A suction pad has to float 7 mm towards the glass while its holder carries the weight. Design the plate between them. Behind it is a 50 mm square steel sleeve, 80 mm long, to which it is welded. In front, the pad has four round guides of 12 mm diameter that slide through the plate; their heads, 18 mm in diameter, stop against its back beside the sleeve. A spring of 28 mm outside diameter presses between the sleeve's face and the pad, on the common centre line. The pad's share of the glass is 1.23 kN, straight down. Glass dust is present. 160 a year.

The guides' heads settle the pattern. With the guides at ±37 mm both ways, an 18 mm head clears the 50 mm sleeve by 3 mm, which leaves room for a small weld. The plate is 96 mm square, so 2 mm of steel remains outside each head.

The guide holes are 12.5 mm. Half a millimetre of play lets the pad tilt a little to the glass and keeps dust from locking it. Each hole carries about 310 N on 12 × 6 mm, or 4 MPa, so 6 mm S355 is ample and welds well to the sleeve.

A 30 mm hole in the middle lets the spring pass through and stand on the sleeve itself. It also keeps the spring centred.

The outline is laser cut, with 5 mm corner radii. The plate is drum-deburred, welded and then zinc plated.

The model, in CadQuery:

```python
"""Holder plate."""

import cadquery as cq

HOLDER_PLATE = 96
HOLDER_T = 6
PAD_SCREWS = [(x, y) for x in (-37, 37) for y in (-37, 37)]
PAD_GUIDE_D = 12
SPRING_D = 28


def make_holder_plate():
    return (
        cq.Workplane("XY")
        .rect(HOLDER_PLATE, HOLDER_PLATE)
        .extrude(HOLDER_T)
        .edges("|Z")
        .fillet(5)
        .faces(">Z")
        .workplane(origin=(0, 0, HOLDER_T))
        .pushPoints(PAD_SCREWS)
        .hole(PAD_GUIDE_D + 0.5)
        .faces(">Z")
        .workplane(origin=(0, 0, HOLDER_T))
        .hole(SPRING_D + 2)
    )


result = make_holder_plate()
```
